This strut ties the rear leg of a folding climbing machine to the foot of its mast, and swings up when the machine is put away. All lengths run from its pivot. There, a crosswise eye of 18 mm diameter sits on its upper face; at 487 a 15 mm square post stands on the same face and holds two elastic cords that pull about 20 N each. Its far end drops into a fork 16 mm wide, where a 6 mm pin crosses at 536 and a rod's face at 546.5 stops it. The leg pulls with about 180 N when a heavy user is high on the machine, and pushes with about 500 N when a handle is load-tested. Quantity: 30,000 a year, indoors.

The load hardly matters here: 500 N on about 55 mm² at the pin hole is 9 MPa. The worst place is beside the eye, whose axis lies 16.5 mm above the tube's: 500 N x 16.5 mm on a section modulus of about 300 mm³ is 27 MPa of bending, or 34 MPa with the direct stress, against a yield point of 235 MPa. The fork and the post decide the size. A 15 x 15 x 1.5 mm square tube enters the 16 mm fork with 0.5 mm a side before coating, and gives the eye and the post a flat face to be welded on. Mild steel is enough.

The tube runs from 5 mm before the pivot, so that there is metal for a weld on both sides of the eye, to 546 mm, half a millimetre short of the rod. The user can therefore push it home against the rod and find the holes in line. The pin hole is 7 mm for a 6 mm pin, which allows for coating and welding error. It leaves 6.5 mm of tube beyond it.

Making it takes one saw cut to length and one cross hole. The powder coat follows once the eye and the post are welded on.

CAD program (FreeCAD, mm):

```python
"""Brace, standing on end: z runs along the tube's axis from below the pivot, and +x is the upper face."""

import FreeCAD as App
import Part
from FreeCAD import Vector

BRACE = (15, 15, 1.5)
BRACE_LEN = 546
BRACE_NOSE = 5
BRACE_PIN = 536
BRACE_HOLE = 7


def rounded_bar(depth, width, start, end, radius):
    bar = Part.makeBox(depth, width, end - start, Vector(-depth / 2, -width / 2, start))
    upright = [e for e in bar.Edges if e.BoundBox.ZLength > 1]
    return bar.makeFillet(radius, upright)


def box_tube(section, start, end):
    depth, width, wall = section
    outer = rounded_bar(depth, width, start, end, wall + 1)
    bore = rounded_bar(depth - 2 * wall, width - 2 * wall, start, end, 1)
    return outer.cut(bore)


tube = box_tube(BRACE, -BRACE_NOSE, BRACE_LEN)
pin_hole = Part.makeCylinder(BRACE_HOLE / 2, 60, Vector(0, -30, BRACE_PIN), Vector(0, 1, 0))

result = tube.cut(pin_hole)
Part.show(result)
```
